- Carries the tool drive in front of a robot's forearm and swings ±135° about the bending axis. 300 a year.
- Datum: where bending axis (y) and tool axis (forward) cross.
- Support bearing on the forearm: 37 mm outside, y = −39 to −46.
- Driven side plate: joins at y = 68, with M5 screws 73 and 88 mm forward, 12 mm above and below centre, and 4 mm dowels at 71 and 93 mm.
- Tool drive's ring: seats 100 mm forward, 64 mm spigot, 3 mm long, twelve M4 on 95 mm.
- Gear cartridge, parallel to y, 61.5 mm forward: 30 mm body, 46 mm flange at y = −31 to −35, four M3 on 38 mm.
- Belt drive outside the cheek, on a face at y = −47. Its cover has three M3: 28 mm behind the datum at centre height, 40 mm forward and 24 above, 12 mm forward and 27 below. Its idler has one M3, 28.75 mm forward and 7.9 below.
- The forearm's head fills a radius of 39 mm from y = −29.5 to 22, and 60 mm from 29 to 66. Within a 46 mm circle about the bending axis, a flange and its screw heads stand out to y = −38. The body must go on past it sideways.
- Peak torque 51 N m about y, 23 about the tool axis. Grease inside.

A closed fork could not pass the forearm's head. So this is half a yoke: one cheek on the bearing side, and on the other a bridge that ends at y = 68, where the side plate closes it. The bridge starts 64 mm forward, 4 mm clear of the head.

Every hollow is a round bore, so the casting needs no core. It is solid A356, cast in sand and bored from three sides. Aluminium suits the place: this weight hangs at the arm's far end, and the joint to the side plate can bear the 51 N m. If the dowels, 22 mm apart, took all of it without the screws' grip, each would see about 2300 N. That is 83 N/mm² on 4 × 7 mm of hole, half the yield of sand-cast A356-T6 (about 165). So the order for the casting must say T6: as cast, A356 yields at about 85, which leaves the dowel holes no margin.

The bearing's seat is 37.02 mm and runs through to the cheek's outer face. The outer ring can slide, so tightening the side plate puts no thrust on it.

The cartridge's counterbore is 46.2 mm. It leaves only about 1.6 mm of wall in the gear case, and none toward the forearm's head, where the case is cut flat 40 mm forward: there it breaks out in a slot about 17 mm wide and 1.2 mm high. The cartridge's flange shuts the slot, with liquid gasket on its rim. This is the thinnest spot of the piece and the one to check on the first castings. Two M10 × 1 ports fill and drain the grease.

The model, in FreeCAD:

```python
"""Wrist body. The origin is the brief's datum; forward is -x, up is +z."""

import math
import FreeCAD as App
import Part
from FreeCAD import Vector

X, Y, Z = Vector(1, 0, 0), Vector(0, 1, 0), Vector(0, 0, 1)
DRAFT = 1.5
LEAD_IN = 0.5
SLIP = 0.03
NIP = 0.01
PITCH = {3: 0.5, 4: 0.7, 5: 0.8}
BELT_PITCH = 5
PULLEY_HUB, PULLEY_LENGTH = 8, 21
BELT_LINE = (PULLEY_HUB + PULLEY_LENGTH) / 2


def polar(radius, angle):
    return radius * math.cos(math.radians(angle)), radius * math.sin(math.radians(angle))


def ring(circle, count):
    return [polar(circle / 2, 180 / count + 360 * k / count) for k in range(count)]


def grid(xs, ys):
    return [(x, y) for x in xs for y in ys]


def rect(x0, x1, y0, y1, radius=0):
    return [(x0, y0, radius), (x1, y0, radius), (x1, y1, radius), (x0, y1, radius)]


WRIST_CENTRES = 61.5  # leaves 2 mm of belt for the idler to take up
WRIST_FRONT, CHEEK, BRIDGE = -100, -47, 68
CHEEK_RADIUS = 34
CONE_EDGE = 6
CONE_END = CONE_EDGE * math.tan(math.pi / 8) / math.sqrt(2)  # from the corner back to where its rounding starts
WRIST_CONE = [(0, 52), (16, 52), (54 - CONE_END, 90 - CONE_END), (0, 90 - CONE_END)]
WRIST_RIM = [(0, 90 - CONE_END), (54 - CONE_END, 90 - CONE_END), (54, 90, CONE_EDGE), (54, 106), (0, 106)]
CHEEK_PLAN = -98, 40, -50, -32.2
BRIDGE_PLAN = -103, -64, 10, 71
GEAR_CASE = [(0, -22), (19, -20, 6), (19, 12), (24, 21), (25, 36), (0, 36)]
BELT_CENTRES = (41 - 16) * BELT_PITCH / 2
IDLER_THROW = math.sqrt((BELT_CENTRES - WRIST_CENTRES / 2) ** 2 - (WRIST_CENTRES / 2) ** 2)
IDLER_RACE, ECCENTRICITY = (10, 12, 10), 2
GASKET_PLAY = 0.2  # round the cartridge's flange, which shuts the belt room with liquid gasket on its rim
SUPPORT_BORE = [(48, 6.5), (37 + 2 * NIP, 16)]  # the outer ring floats, so the yoke closes without thrust
CROSS_BORE = [(46 + GASKET_PLAY, 16), (30, 62)]
J6_BORE = [(64, 6), (30, 39)]

# Where the tapped and reamed holes start
WRIST_CARTRIDGE_BOLTS = [Vector(x - WRIST_CENTRES, -31, z) for x, z in ring(38, 4)]
BRIDGE_BOLTS = [Vector(x, BRIDGE, z) for x, z in grid((-88, -73), (-12, 12))]
BRIDGE_DOWELS = [Vector(x, BRIDGE, 0) for x in (-93, -71)]
BELT_COVER_BOLTS = [Vector(x, CHEEK, z) for x, z in [(28, 0), (-40, 24), (-12, -27)]]
J6_RING_BOLTS = [Vector(WRIST_FRONT, y, z) for y, z in ring(95, 12)]
IDLER_BOLT = [Vector(-WRIST_CENTRES / 2 + ECCENTRICITY, CHEEK, -IDLER_THROW)]


def outline(corners):
    """A wire through corners (x, y) or (x, y, radius)."""
    points, bends = [Vector(c[0], c[1], 0) for c in corners], []
    for k, corner in enumerate(corners):
        point = points[k]
        radius = corner[2] if len(corner) > 2 else 0
        if radius:
            a = (points[k - 1] - point).normalize()
            b = (points[(k + 1) % len(points)] - point).normalize()
            half = a.getAngle(b) / 2
            crown = point + (a + b).normalize() * (radius / math.sin(half) - radius)
            bends.append([point + a * (radius / math.tan(half)), crown, point + b * (radius / math.tan(half))])
        else:
            bends.append([point])
    edges = []
    for bend, after in zip(bends, bends[1:] + bends[:1]):
        if len(bend) > 1:
            edges.append(Part.Arc(*bend).toShape())
        if (after[0] - bend[-1]).Length > 1e-6:
            edges.append(Part.makeLine(bend[-1], after[0]))
    return Part.Wire(edges)


def both_ways(x0, x1, y0, y1, height, radius=0, edge=0):
    """A cast boss across the parting plane z = 0 that narrows away from it, with its far edges rounded."""
    inset = height * math.tan(math.radians(DRAFT))
    near = outline(rect(x0, x1, y0, y1, radius))
    far = outline(rect(x0 + inset, x1 - inset, y0 + inset, y1 - inset, radius - inset if radius else 0))
    far.translate(Z * height)
    solid = Part.makeLoft([near, far], True, True)
    if edge:
        solid = solid.makeFillet(edge, [e for e in solid.Edges if e.CenterOfMass.z > height - 0.01])
    return solid.fuse(solid.mirror(Vector(0, 0, 0), Z))


def spun(origin, axis, side, corners):
    """Corners (radius, height) revolved about axis, starting on side."""
    solid = Part.Face(outline(corners)).revolve(Vector(0, 0, 0), Y, 360)
    solid.Placement = App.Placement(origin, App.Rotation(side, axis, side.cross(axis), "XYZ"))
    return solid


def blend(casting, solid, radius):
    """Adds solid to a casting, with a fillet where the two meet."""
    joined = casting.fuse(solid)
    old = Part.makeCompound([e for e in casting.Edges + solid.Edges if not e.Degenerated])
    meeting = []
    for e in joined.Edges:
        if e.Degenerated:
            continue
        point = e.valueAt(e.FirstParameter + 0.4 * (e.LastParameter - e.FirstParameter))
        if Part.Vertex(point).distToShape(old)[0] > 0.001:
            meeting.append(e)
    return joined.makeFillet(radius, meeting)


def bore(mouth, out, side, steps):
    """Steps (diameter, depth) down from a mouth, each with a lead-in."""
    corners, top = [(0, 0)], 0
    for diameter, depth in steps:
        corners += [(diameter / 2 + LEAD_IN, -top), (diameter / 2, -top - LEAD_IN), (diameter / 2, -depth)]
        top = depth
    return spun(mouth, out, side, corners + [(0, -top)])


def tapped_depth(size, length, grip):
    return math.ceil(length - grip + 3.2 * PITCH[size])


def drill(points, out, size, depth):
    return [Part.makeCylinder(size / 2, depth, p, out * -1) for p in points]


def hull(r0, r1, centres):
    """The face inside a band round two circles on the plane y = 0, the second at x = -centres."""
    lean = math.asin((r0 - r1) / centres)
    s, c = math.sin(lean), math.cos(lean)
    a, b = Vector(-r0 * s, 0, r0 * c), Vector(-centres - r1 * s, 0, r1 * c)
    d, e = Vector(b.x, 0, -b.z), Vector(a.x, 0, -a.z)
    return Part.Face(Part.Wire([
        Part.makeLine(a, b),
        Part.Arc(b, Vector(-centres - r1, 0, 0), d).toShape(),
        Part.makeLine(d, e),
        Part.Arc(e, Vector(r0, 0, 0), a).toShape(),
    ]))


def wrist_casting():
    ends = both_ways(-104.5, -40, -70, 70, 60)
    body = both_ways(*CHEEK_PLAN, 40)
    body = body.common(hull(CHEEK_RADIUS, CHEEK_RADIUS - 2, WRIST_CENTRES).extrude(Y * -60))
    cone = spun(Vector(0, 0, 0), X * -1, Y * -1, WRIST_CONE)
    cone = cone.fuse(spun(Vector(0, 0, 0), X * -1, Y, WRIST_RIM))
    body = body.fuse(cone)
    case = spun(Vector(-WRIST_CENTRES, 0, 0), Y * -1, X * -1, GEAR_CASE)
    body = blend(body, case.common(ends), 2)  # bevel gear case
    return body.fuse(both_ways(*BRIDGE_PLAN, 24, 6, 4))


body = wrist_casting()

# Machined flats
body = body.cut(Part.makeBox(139, 10, 100, Vector(-89, CHEEK - 10, -50)))
body = body.cut(Part.makeBox(230, 12, 230, Vector(-115, BRIDGE, -115)))
body = body.cut(Part.makeBox(12, 170, 170, Vector(WRIST_FRONT - 12, -85, -85)))

body = body.cut(bore(Vector(0, -32, 0), Y, X, SUPPORT_BORE))
body = body.cut(bore(Vector(-WRIST_CENTRES, CHEEK, 0), Y * -1, X, CROSS_BORE))
body = body.cut(bore(Vector(WRIST_FRONT, 0, 0), X * -1, Y, J6_BORE))

idler_grip = BELT_LINE + IDLER_RACE[2] / 2
holes = drill(WRIST_CARTRIDGE_BOLTS, Y * -1, 3, tapped_depth(3, 10, 4))
holes += drill(BRIDGE_BOLTS, Y, 5, tapped_depth(5, 16, 6.5))
holes += drill(BELT_COVER_BOLTS, Y * -1, 3, tapped_depth(3, 20, 14))
holes += drill(J6_RING_BOLTS, X * -1, 4, tapped_depth(4, 20, 12))
holes += drill(IDLER_BOLT, Y * -1, 3, tapped_depth(3, 30, idler_grip))
for side in (1, -1):  # grease ports
    holes += drill([Vector(-62, 0, 26.3 * side)], Vector(1, 0, side).normalize(), 10, 24)
holes += drill(BRIDGE_DOWELS, Y, 4, 7)
for hole in holes:
    body = body.cut(hole)

result = body.removeSplitter()
Part.show(result)
```
